This plate is the chassis of a push-together classroom robot of up to 700 g, 30,000 a year. Datum is the middle of its lower front edge, x across, y back, z up; it has 80 x 110 mm of room. Square 7 mm studs, up to 8 mm long, must hold in it at 10 to 30 N: gearmotors from below at (25, 35), (35, 85), (-35, 35) and (-25, 85), a block from below at (-5, 5), feet from the front at x ±25, z 5, and pillars from the sides, two studs each: on the +x side at y 25, z 15 and y 35, z 5, on the -x side at y 25, z 5 and y 35, z 15. Children want spare places too. A circuit board, pressed from above when plugging, has its underside at z 14.6 and 2.4 mm holes at x ±31, y 49 and 101; it is 1.6 mm thick and held by 2 x 6 mm tapping screws. A cover's 7 mm barbs catch at y 55.5 and 102, z 14 to 15.8. A battery box rests at z 20, guided by 3 mm deep runners, 59.5 mm over their outsides.

Sockets are needed in the front, both flanks and the underside, so I mould it in ABS, with four slides forming the upright faces and the tool's core forming the underside. The deck is one grid step thick, which gives each stud an 8.4 mm deep socket. Between the sockets, pockets of the same depth leave a deck of about 1.5 mm, so there is no solid block of plastic to sink. The walls between the underside and side sockets, and between pairs of sockets, are still 3 mm thick, and 4.3 mm across where they cross. They cool last and can sink, which loosens the grip, so the sockets must be gauged on the first mouldings and the tool corrected to suit.

Two rails rise to z 19.95 over the front 40 mm. They carry the battery box and hold the upper row of side sockets. They stand 60.3 mm apart at the top, 0.4 mm clear of each runner.

The board sits on four posts with 1.6 mm pilot holes. Five thinner posts stand under it, where buttons and plugs are pressed. Behind the rails the side walls are only 1.4 mm thick at the foot and rise to z 18 at the barbs, with slots 7.6 mm long and 2 mm high.

CAD program (CadQuery, mm):

```python
"""Controller base."""

import math

import cadquery as cq

GRID = 10.0
GAP = 0.05  # every face stands this far inside the grid
THIN = GRID / 2 - GAP
STUD = 7.0
STUD_PRESS = 0.02
GRIP = (STUD - STUD_PRESS) / 2  # socket centre to its outer walls and rib tips
RIB_ROOT, RIB_AT, RIB_FOOT, RIB_TIP = 4.4, 1.6, 1.2, 0.7
WALL = THIN - GRIP
SOCKET_DEEP, WINDOW_DEEP = 2 * THIN - WALL, 2.0
SHELL = 1.4  # upright walls behind the rails
CORNER = SHELL / 2  # radius of the hollows' inside corners
DRAFT = 0.6
SHORT_FIT = 3.0
AXLE_Y = 90.0
DRIVE_STUDS = [(-5, -55, 5), (5, -5, 5)]
BASE_HALF = 40.0
BASE_LONG = 110.0
TRAY_LONG = 40.0
CLIPS = (55.5, 102.0)
CLIP_LONG = 7.0
CLIP_Z = 14.0
LUG_TOP = 18.0
MAIN_Y = 75.0
MAIN_Z = 14.6
MAIN_HOLES = [(x, y) for x in (-31.0, 31.0) for y in (-26.0, 26.0)]
TRAY_HOLES, TRAY_RIB = [(10.0, y) for y in (14.0, 24.0, 34.0)], 0.5
WAY = {
    "+x": cq.Vector(1, 0, 0),
    "-x": cq.Vector(-1, 0, 0),
    "+y": cq.Vector(0, 1, 0),
    "-y": cq.Vector(0, -1, 0),
    "+z": cq.Vector(0, 0, 1),
    "-z": cq.Vector(0, 0, -1),
}


def span(middle, size):
    return middle - size / 2, middle + size / 2


def bar(x, y, z):
    """A box between two limits on each axis; a single number reaches that far to both sides."""
    limits = [sorted(v) if isinstance(v, tuple) else (-v, v) for v in (x, y, z)]
    middle = tuple((a + b) / 2 for a, b in limits)
    return cq.Workplane("XY").box(*(b - a for a, b in limits)).translate(middle)


def plane_at(at, way):
    return cq.Plane(origin=at, xDir=(0, 1, 0) if "x" in way else (1, 0, 0), normal=WAY[way])


def pocket(at, wide, high, deep):
    """A drafted pocket under the deck, rounded in its corners and all round its floor."""
    return (
        cq.Workplane("XY")
        .rect(wide, high)
        .extrude(deep, taper=DRAFT)
        .edges("not <Z")
        .fillet(CORNER)
        .translate(at)
    )


def flared(at, wide, high, long):
    """A rectangular block that widens upward by the draft."""
    more = 2 * long * math.tan(math.radians(DRAFT))
    return (
        cq.Workplane("XY", origin=at)
        .rect(wide, high)
        .workplane(offset=long)
        .rect(wide + more, high + more)
        .loft()
    )


def socket_outline(plane, ribs):
    """A stud's seat. The walls that lie toward `ribs` stand back and carry two ribs each."""
    sides = (plane.xDir, plane.yDir, plane.xDir * -1, plane.yDir * -1)
    ribbed = [any(WAY[r].dot(side) > 0.9 for r in ribs) for side in sides]
    reach = [RIB_ROOT if r else GRIP for r in ribbed]
    points = []
    for k in range(4):
        side = [(reach[k], -reach[k - 1])]
        for at in (-RIB_AT, RIB_AT) if ribbed[k] else ():
            side += [
                (RIB_ROOT, at - RIB_FOOT / 2),
                (GRIP, at - RIB_TIP / 2),
                (GRIP, at + RIB_TIP / 2),
                (RIB_ROOT, at + RIB_FOOT / 2),
            ]
        for _ in range(k):
            side = [(-y, x) for x, y in side]
        points += side
    return cq.Workplane(plane).polyline(points).close()


def inward(cell):
    return [("-" if v > 0 else "+") + axis for v, axis in zip(cell, "xyz") if v]


def seat(cell, way, deep, ribs):
    plane = plane_at(cq.Vector(*cell) + WAY[way] * THIN, way)
    return socket_outline(plane, ribs).extrude(-deep)


def drafted_seat(cell, ribs):
    """A seat in the underside. Straight where it grips, drafted behind."""
    x, y, z = cell
    deep = SOCKET_DEEP - SHORT_FIT
    throat = socket_outline(plane_at((x, y, z - THIN + SHORT_FIT), "+z"), ribs).val()
    end = throat.offset2D(-deep * math.tan(math.radians(DRAFT)), "intersection")[0]
    behind = cq.Solid.makeLoft([throat, end.translate(cq.Vector(0, 0, deep))])
    return seat(cell, "-z", SHORT_FIT, ribs).union(cq.Workplane(obj=behind))


def sockets(body, seats):
    return body.cut(cq.Workplane("XY").newObject([s.val() for s in seats]))


def pair_ribs(y):
    return ["+y" if y % 20 < 10 and y < BASE_LONG - GRID else "-y"]


SIDE_CELLS = [(s * 35, y, 5) for s in (-1, 1) for y in range(5, 100, 10)]
RAIL_CELLS = [(s * 35, y, 15) for s in (-1, 1) for y in range(5, 40, 10)]
MOTOR_CELLS = [cell for cell in SIDE_CELLS if cell[1] - AXLE_Y in [y for _, y, _ in DRIVE_STUDS]]
FRONT_CELLS = [(x, 5, 5) for x in (-25, -5, 5, 25)]
UNDER_CELLS = [(s * 25, y, 5) for s in (-1, 1) for y in range(15, 110, 10)] + [(s * 35, 105, 5) for s in (-1, 1)]


def base_hollow():
    """The drafted room above the deck: between the rails, and under the cover."""
    side, front, back, top = BASE_HALF - GAP, TRAY_LONG - GAP, BASE_LONG - GAP - SHELL, GRID - GAP
    tray = (
        flared((0, TRAY_LONG / 2, top), 2 * (side - 2 * THIN), TRAY_LONG + 2, GRID)
        .edges("<Z")
        .edges("<X or >X")
        .fillet(CORNER)  # roots of the rails
    )
    return tray.union(flared((0, (front + back) / 2, top), 2 * (side - SHELL), back - front, GRID))


side, back, top = BASE_HALF - GAP, BASE_LONG - GAP, GRID - GAP
base = bar(side, (GAP, back), (GAP, top))
for s in (-1, 1):
    wall = (s * side, s * (side - SHELL))
    base = (
        base.union(bar((s * side, s * (side - 2 * THIN)), (GAP, TRAY_LONG - GAP), (top, 2 * GRID - GAP)))
        .union(bar(wall, (TRAY_LONG - GAP, back), (top, top + 2)))
        .union(bar(wall, span(CLIPS[0], 15), (top, LUG_TOP)))
        .union(bar(wall, (back - 15, back), (top, LUG_TOP)))
        .union(bar((s * side, s * (side - 15)), (back - SHELL, back), (top, LUG_TOP)))
    )
    for y in CLIPS:
        base = base.cut(bar(wall, span(y, CLIP_LONG + 0.6), (CLIP_Z, CLIP_Z + 2)))
base = base.union(bar(side, (back - SHELL, back), (top, top + 2)))
base = base.cut(base_hollow())

# ribs and rings on the tray's floor
base = base.union(bar(span(-GRID, 1), (SHELL, TRAY_LONG - SHELL), (top, top + TRAY_RIB)))
for (_, y), (_, after) in zip(TRAY_HOLES, TRAY_HOLES[1:]):
    base = base.union(bar(side - 2 * THIN + 0.1, span((y + after) / 2, 1), (top, top + TRAY_RIB)))
base = base.union(
    cq.Workplane("XY", origin=(0, 0, top)).pushPoints(TRAY_HOLES).circle(6 / 2).extrude(TRAY_RIB)
)

for s in (-1, 1):
    base = base.cut(pocket((s * 14.6, 5, GAP), 9, 2 * GRIP, SOCKET_DEEP))
    base = base.cut(cq.Workplane("XZ", origin=(s * 15, GAP, 5)).circle(4 / 2).extrude(-WINDOW_DEEP))
    for y in range(20, 110, 20):
        base = base.cut(pocket((s * 10, y - 0.4, GAP), 18.4, 18.0, SOCKET_DEEP))
base = base.cut(
    cq.Workplane("XY", origin=(0, 0, top + TRAY_RIB))
    .pushPoints(TRAY_HOLES)
    .circle(3.2 / 2)
    .extrude(-(WINDOW_DEEP + TRAY_RIB))
)

base = base.union(
    cq.Workplane("XY", origin=(0, MAIN_Y, top))
    .pushPoints(MAIN_HOLES)
    .circle(4.6 / 2)
    .extrude(MAIN_Z - top, taper=1)
)
base = base.cut(
    cq.Workplane("XY", origin=(0, MAIN_Y, MAIN_Z)).pushPoints(MAIN_HOLES).circle(1.6 / 2).extrude(-4.9)
)
# posts under the buttons and sockets
base = base.union(
    cq.Workplane("XY", origin=(0, MAIN_Y, top))
    .pushPoints([(-17, 18), (8, 16), (8, -16), (30, 2.5), (-28, 8)])
    .circle(2.4 / 2)
    .extrude(MAIN_Z - top, taper=1)
)

base = sockets(
    base,
    [
        seat(
            c,
            "+x" if c[0] > 0 else "-x",
            SOCKET_DEEP,
            pair_ribs(c[1]) + (inward((0, 0, c[2] - GRID)) if c[1] < TRAY_LONG else []),
        )
        for c in SIDE_CELLS + RAIL_CELLS
    ]
    + [seat(c, "-y", SOCKET_DEEP, inward((c[0], 0, 0))) for c in FRONT_CELLS]
    + [drafted_seat(c, pair_ribs(c[1]) + inward((c[0], 0, 0))) for c in UNDER_CELLS],  # underside
)
base = sockets(
    base,
    [seat(c, "+z", WINDOW_DEEP, pair_ribs(c[1])) for c in RAIL_CELLS]
    + [seat(c, "-z", WINDOW_DEEP, pair_ribs(c[1])) for c in MOTOR_CELLS]
    + [seat(c, "-z", WINDOW_DEEP, inward((c[0], 0, 0))) for c in FRONT_CELLS],
)

result = base
```
